Two rope winches stand in line on a floor frame. This part is one of the frame's two long sides. Four are needed a year, and each must fit either side.

Lengths count from one end, offsets outward from the rail's inner face:
- Cross ties, 80 mm square, meet the inner face at 60, 1,625 and 3,190.
- Winch pads, 66 mm wide, lie on top from 145 to 865 and from 1,725 to 2,445, centred 40 mm out. Their undersides are 100 mm above the rail's underside. Each pad has two 36 mm holes, 200 and 520 from its start and 40 mm out; the first pad's, at 345 and 665, give access to anchors under it.
- Post plates, 120 mm wide, cross the top at 60 and 3,180.
- One side also carries two cable sockets on top, 40 mm out, with M6 screws at 885 and 1,045, and at 2,465 and 2,625.
- The floor is concrete, levelled with grout. M16 anchors are set from above, through the finished frame.

In service each winch lifts the rail with up to 8 kN. The hall is dry.

The rail needs a flat top for the pads, a flat inner face for the ties and a foot for the anchors. A channel on its side, opening outward, gives all three: 100 x 80 x 8 mm in S235, sawn to 3,250 mm, drilled, welded into the frame and painted.

Five 17.5 mm anchor holes lie in the lower flange, 40 mm out. Above each, a 36 mm hole in the top flange lets drill and socket through.

The two anchors nearest a winch share its 8 kN. Each pulls 4 kN at 32 mm from the web, which over about 100 mm of flange is 120 MPa.

The hole pattern is the same from both ends, so one rail serves on either side. That doubles the M6 holes to eight. Half of them stay empty, and all eight on the side without sockets.

The part in CadQuery (millimetres):

```python
"""Long rail."""

import cadquery as cq

WINCH_PITCH = 1580
CONNECTOR, CONNECTOR_Z = (56, 140, 80), 750
BASE_RAIL = (100, 80, 8)
LONG_BASE = (-215, 3035)
ANCHOR_OUT = 40
ANCHOR_ACCESS = 36
LONG_ANCHORS = (130, 450, 1410, 2370, 2690)
CLEAR = {3: 3.4, 5: 5.5, 6: 6.6, 8: 9, 10: 11, 12: 13.5, 16: 17.5, 20: 21}
SIDES = (-1, 1)


def channel(w, h, wall, length):
    return (
        cq.Workplane("XY")
        .polyline([(-w / 2, 0), (w / 2, 0), (w / 2, h), (w / 2 - wall, h), (w / 2 - wall, wall), (wall - w / 2, wall), (wall - w / 2, h), (-w / 2, h)])
        .close()
        .extrude(length)
    )


CONNECTOR_SCREWS = [(0, side * (CONNECTOR[1] / 2 + 10)) for side in SIDES]


def base_rail(base, anchors, winches):
    """A base rail lies along z with its back at y = 0 and x up from mid-height. LONG_BASE and LONG_ANCHORS count from the first winch, 215 mm in from the rail's end. It is drilled alike from both ends, so that it serves on either side."""
    w, h, wall = BASE_RAIL
    length = base[1] - base[0]
    sockets = [k * WINCH_PITCH + CONNECTOR_Z + y - base[0] for k in range(winches) for _, y in CONNECTOR_SCREWS]
    anchor_points = [(ANCHOR_OUT, z - base[0]) for z in anchors]
    socket_points = [(ANCHOR_OUT, z) for s in sockets for z in (s, length - s)]

    bottom = cq.Workplane("YZ", origin=(-w / 2, 0, 0))
    top = cq.Workplane("YZ", origin=(w / 2, 0, 0))
    return (
        channel(w, h, wall, length)
        .cut(bottom.pushPoints(anchor_points).circle(CLEAR[16] / 2).extrude(wall))
        .cut(top.pushPoints(anchor_points).circle(ANCHOR_ACCESS / 2).extrude(-wall))
        .cut(top.pushPoints(socket_points).circle(6 / 2).extrude(-wall))
    )


result = base_rail(LONG_BASE, LONG_ANCHORS, 2)
```
